In a servo motor's holding brake, a friction disc must turn with the shaft yet slide freely along it. This part links the two. We need 3,000 a year.

Datum is a shoulder on the motor shaft, rearward positive. Behind it the shaft is 8.03 mm for 6 mm, then 7 mm. The disc's steel core lies from 2.7 to 6.3 mm and has a 16.1 mm square hole with 2 mm corner radii. A fixed plate with a 22 mm bore surrounds the shaft up to 2.5 mm. The brake's armature, with a 9 mm bore, begins at 6.5 mm.

The brake holds 2.2 N·m in both directions, and the shaft runs at 3000 rpm when released. The disc is dropped on blind from the rear while the shaft is turned by hand. Dry, with some lining dust.

A square drive gives the disc four flats to push on and lets it slide. Bright square bar in C45 brings those flats ready-made, so only the ends, corners and bore are turned, and the straight chamfers on the flats' rear edges milled.

The square is 16 mm, leaving 0.1 mm of play in the disc. At 2.2 N·m, each flat's end pushes with about 2.2 / 4 / 0.006 = 92 N. The corners are turned to 20 mm: they miss the disc's corner radii and clear the fixed plate by 1 mm all round.

The hub is 6 mm long, as long as its seat, and stops 0.5 mm before the armature. A 0.7 mm chamfer on the rear edges guides the disc on during blind assembly. The 8 mm H6 bore is pressed onto the 8.03 mm seat with 0.03 mm of nominal interference, so the slim shaft needs no keyway.

The model, in build123d:

```python
"""Brake hub."""

from build123d import *

EDGE = 0.3
BRAKE_HUB_L = 6
BRAKE_HUB_BORE = 8
HUB_SQUARE = 16
HUB_CORNER_D = 20
HUB_LEAD_IN = 0.7
ABOVE = (Align.CENTER, Align.CENTER, Align.MIN)


def contour(steps, start=0, inside=False, edge=EDGE):
    """(radius, z) along a row of steps, with a lead-in chamfer on each outer corner."""
    way, points = -1 if inside else 1, []
    for k, (d, end) in enumerate(steps):
        rises = [way * (d - steps[j][0]) / 2 if 0 <= j < len(steps) else 2 * edge for j in (k - 1, k + 1)]
        first, last = [min(edge, round(rise / 2, 1)) if rise > 0.15 else 0 for rise in rises]
        points += [(d / 2 - way * first, start), (d / 2, start + first)] if first else [(d / 2, start)]
        points += [(d / 2, end - last), (d / 2 - way * last, end)] if last else [(d / 2, end)]
        start = end
    return points


def bore(steps, start=0):
    return contour(steps, start, inside=True)


def half_section(outside, inside=None):
    inside = inside or [(0, outside[0][1]), (0, outside[-1][1])]
    with BuildSketch(Plane.XZ) as half:
        Polygon(*outside, *inside[::-1], align=None)
    return half.sketch


def brake_hub_outside():
    return contour([(HUB_CORNER_D, BRAKE_HUB_L)], edge=HUB_LEAD_IN)


with BuildPart() as hub:
    Box(HUB_SQUARE, HUB_SQUARE, BRAKE_HUB_L, align=ABOVE)
    chamfer(hub.edges().group_by(Axis.Z)[-1], HUB_LEAD_IN)
    revolve(half_section(brake_hub_outside(), bore([(BRAKE_HUB_BORE, BRAKE_HUB_L)])), Axis.Z, mode=Mode.INTERSECT)

result = hub.part
```
